- Carries the upright rod that helps to hold a rotary evaporator's glass condenser. It is fixed to the drive housing and tilts with it.
- Datum: the point where the drive axis meets the housing's end face, seen from the front with the head at its middle tilt. The face looks left and upward, 60 degrees from horizontal.
- Housing: two M5 threads in that face, 22 and 36 mm down its slope, both 62 mm behind the axis.
- Rod: stands 128 mm left of the datum and also 62 mm behind the axis. Its M10 foot has a shoulder, which rests 8.5 mm above the datum, and a nut below.
- Room: a round flange reaches 47 mm behind the axis, and the control box starts at 74 mm.
- Load: 24 N of condenser, centred 62 mm in front of the rod and 195 mm above its shoulder, tilting 15 degrees either way.
- Meets solvent and melting frost. 1,500 a year.

The job is to reach from a sloping face to a level seat, and one bend in a flat strip does that. The short leg lies on the housing and the long one runs level to the left, with 60 degrees between them.

The strip is 20 mm wide. In the 27 mm between flange and control box, that leaves 5 mm and 2 mm.

The weakest section is at the upper screw's 5.5 mm hole. With the head at its flattest, 24 N x 171 mm = 4.1 N m acts there on 14.5 x 4^2 / 6 = 38.7 mm3, which gives 106 MPa. Stainless 304 yields at about 210, which leaves room for the twist. The 4 mm thickness is more for stiffness: the long leg sags about 0.65 mm under 24 N at the rod, and 3 mm sheet would sag 2.4 times as much.

The inside bend radius is 4 mm, one thickness. The rod's hole is 10.5 mm and lies 12 mm from the end. Stainless sheet needs no coating beside solvents and melting frost.

The model, in CadQuery:

```python
"""Support bracket. x points right, y up and z to the front; the brief's datum lies at (-29, 396, 62)."""

import math
import cadquery as cq

TILT = 30
HEAD = (-29, 396)
BRACKET_W, BRACKET_T, BRACKET_BOLTS = 20, 4, (22, 36)
JACKET_X = -157


def polar(r, angle):
    return r * math.cos(math.radians(angle)), r * math.sin(math.radians(angle))


def move(point, r, angle):
    dx, dy = polar(r, angle)
    return point[0] + dx, point[1] + dy


STAY_Z = move(HEAD, 4, -90 - TILT)[1] + 3 * BRACKET_T
BRACKET_START = move(HEAD, 44, -90 - TILT)
HEADING = 90 - TILT
INSIDE_R = BRACKET_T
OUTSIDE_R = INSIDE_R + BRACKET_T

# The bent strip from the side: 40 along the head, the bend, 131 level to the left, under the stay (the upright rod)
bend_start = move(BRACKET_START, 40, HEADING)
centre = move(bend_start, OUTSIDE_R, HEADING + 90)
bend_mid = HEADING + (90 + TILT) / 2 - 90
outer_end = move(centre, OUTSIDE_R, 90)
inner_end = move(centre, INSIDE_R, 90)

bent = (
    cq.Workplane("XY")
    .moveTo(*BRACKET_START)
    .lineTo(*bend_start)
    .threePointArc(move(centre, OUTSIDE_R, bend_mid), outer_end)
    .lineTo(outer_end[0] - 131, outer_end[1])
    .lineTo(inner_end[0] - 131, inner_end[1])
    .lineTo(*inner_end)
    .threePointArc(move(centre, INSIDE_R, bend_mid), move(bend_start, BRACKET_T, HEADING + 90))
    .lineTo(*move(BRACKET_START, BRACKET_T, HEADING + 90))
    .close()
    .extrude(BRACKET_W / 2, both=True)
)

# Bolt holes to the head
head_plane = cq.Plane(
    origin=(*HEAD, 0),
    xDir=(*polar(1, -90 - TILT), 0),
    normal=(*polar(1, HEADING + 90), 0),
)
bolt_holes = (
    cq.Workplane(head_plane)
    .pushPoints([(x, 0) for x in BRACKET_BOLTS])
    .circle(5.5 / 2)
    .extrude(BRACKET_T + 1, both=True)
)

# Hole for the stay
stay_hole = (
    cq.Workplane("XZ", origin=(JACKET_X, STAY_Z, 0))
    .circle(10.5 / 2)
    .extrude(BRACKET_T + 1, both=True)
)

result = bent.cut(bolt_holes).cut(stay_hole)
```
